When a pool robot is lifted out, the water in its hull must run off through the floor. While it works, the same openings must stay shut, so that the pump draws only through the filter.

- Flat underside of the floor, with three openings in a row, each 15 along the row and 18 across it, at a pitch of 18 mm.
- Clamping line parallel to the row; the openings begin 10 from it and end at 28.
- Two screws on that line, 44 apart, in collars 5.5 across. A bar 8 wide clamps to a gap of 1.6.
- Suction of about 2 kPa holds it shut; the water's weight must open it.
- Chlorinated water; 60,000 a year.

A flat sheet that bends at its clamped edge does the whole job, with no hinge or spring. Silicone stays supple in chlorinated water, and die-cutting from sheet needs only a cheap tool.

I take 2 mm sheet. Clamped to 1.6, it is squeezed by a fifth, enough to hold it without cutting it. It also spans the openings stiffly enough against 2 kPa, since the floor's bars support it every 18 mm.

The row of openings is 51 long. A flap of 68 laps it by 8.5 at each end. It reaches 33 from the clamping line, 5 past the openings. Behind the line another 5 mm remain, which leaves 2.2 of rubber behind each hole. The holes are 5.6, so they slip over the collars and locate the flap before the bar is tightened. The corners have a radius of 3.

The part in CadQuery (millimetres):

```python
"""Drain flap."""

import cadquery as cq

SIDES = (1, -1)
BAR_PITCH = 44
FLAP_T = 2
FLAP_MARGIN = 5
FLAP_HOLE = 5.6
DRAIN_FLAP = (68, 38, [s * BAR_PITCH / 2 for s in SIDES])


def flap(width, length, screws):
    """A rubber flap that is clamped along y = 0."""
    return (
        cq.Workplane("XY")
        .center(0, length / 2 - FLAP_MARGIN)
        .rect(width, length)
        .extrude(FLAP_T)
        .edges("|Z")
        .fillet(3)
        .cut(
            cq.Workplane("XY")
            .pushPoints([(x, 0) for x in screws])
            .circle(FLAP_HOLE / 2)
            .extrude(FLAP_T)
        )
    )


result = flap(*DRAIN_FLAP)
```
